- Job: body of an electric cylinder, between a bearing block and a front cap. A piston slides in it.
- Datum: axis at the lower end face; the motor stands on +x, open access for greasing is on −y, and limit switches are read from +y.
- Ends: spigots Ø39.8, and four M6 screws on a 38 square that reach up to 14.5 in.
- Inside: a bumper fills the lowest 8; cap and bumper fill the top 17. The piston is 80 long, on a Ø40 guide band, and needs at least 295 of free stroke.
- Grease: M5 plug, opposite the piston's groove, 202 up at mid-stroke.
- Air: M10 × 1 filter with a head 3.5 high, on +x. The motor's side comes within 30 of the axis.
- Switches: 4 mm round, for C-slots.
- Load: light bending from the piston and the rod's bush. Pulls of up to 8.4 kN reach only the threads of the four lower screws.
- Volume: 300 a year, and 300 more with the grease plug on +y.

The pull loads only the threads at the foot, 2.1 kN each, so the barrel can be an extrusion, and 600 lengths a year of one section pay for a die. 6063-T6 extrudes well in a section with slots. The 52 square section brings the Ø40 bore, four corner ports for the M6 threads, and two C-slots in each face but the motor's. The thinnest wall, between slot and bore, is about 3 mm. As extruded, the bore could be a few tenths small and stop the Ø39.8 spigots and the guide band, so it is then drawn to H11, 40.00 to 40.16.

The length is the sum of what goes inside: 8 + 80 + 299 + 17 = 404.

After cutting, the ends are faced and the corner ports tapped M6, 18 deep. The M5 grease port goes in the middle of the −y face at 202, between the slots. The vent thread is 25 up on the motor's face, which lies 25.5 from the axis. With the filter's 3.5 head that makes 29, 1 mm clear of the motor. The other hand differs only in which face gets the grease port.

CAD program (CadQuery, mm):

```python
"""Mirrored barrel: the hand with its grease port on -y. make_barrel() builds the other hand, with the port on +y."""

import cadquery as cq


def corners(x, y):
    return [(x, y), (-x, y), (-x, -y), (x, -y)]


BARREL_W = 52
BARREL_R = 5
BARREL_L = 404
BORE_D = 40
TIE_SCREWS, BARREL_TAP_L = corners(19, 19), 18  # ISO 15552, 40 mm bore
FLUTE_AT, FLUTE_W, FLUTE_D, FLUTE_SINK = 9, 3, 4.2, 2.4  # C-slots for 4 mm round cylinder switches
LAND_AT, LAND_H = 15, 0.5  # where the corner lands begin: a step on the motor's face, a fine line on the others
AIR_Z = 25
AIR_THREAD = (10, 1)


def discs(spots, diameter, length, plane="XY", origin=(0, 0, 0)):
    return cq.Workplane(plane, origin=origin).pushPoints(spots).circle(diameter / 2).extrude(length)


def barrel_extrusion():
    """The extrusion: two sensor grooves in each face but the motor's, and a screw port in each corner."""
    flute_x = BARREL_W / 2 - FLUTE_SINK
    grooves = (
        discs([(flute_x, y) for y in (-FLUTE_AT, FLUTE_AT)], FLUTE_D, BARREL_L)
        .union(
            cq.Workplane("XY")
            .pushPoints([(flute_x + FLUTE_D / 2, y) for y in (-FLUTE_AT, FLUTE_AT)])
            .rect(FLUTE_D, FLUTE_W)
            .extrude(BARREL_L)
        )
        .union(
            cq.Workplane("XY")
            .pushPoints([(BARREL_W / 2, y) for y in (-LAND_AT, LAND_AT)])
            .polygon(4, 2 * LAND_H)
            .extrude(BARREL_L)
        )
    )
    body = cq.Workplane("XY").rect(BARREL_W, BARREL_W).extrude(BARREL_L).edges("|Z").fillet(BARREL_R)
    for face in (90, 180, 270):
        body = body.cut(grooves.rotate((0, 0, 0), (0, 0, 1), face))
    return (
        body.cut(cq.Workplane("XY").center(BARREL_W / 2, 0).rect(2 * LAND_H, 2 * LAND_AT).extrude(BARREL_L))
        .cut(discs([(0, 0)], BORE_D, BARREL_L))
        .cut(discs(TIE_SCREWS, 5, BARREL_L))
    )


def make_barrel():
    return (
        barrel_extrusion()
        .cut(discs(TIE_SCREWS, 6, BARREL_TAP_L))
        .cut(discs(TIE_SCREWS, 6, -BARREL_TAP_L, origin=(0, 0, BARREL_L)))
        .cut(discs([(0, BARREL_L / 2)], 5, -BARREL_W, "XZ"))
        .cut(discs([(0, AIR_Z)], AIR_THREAD[0], BARREL_W, "YZ"))
    )


result = make_barrel().mirror("XZ")
```
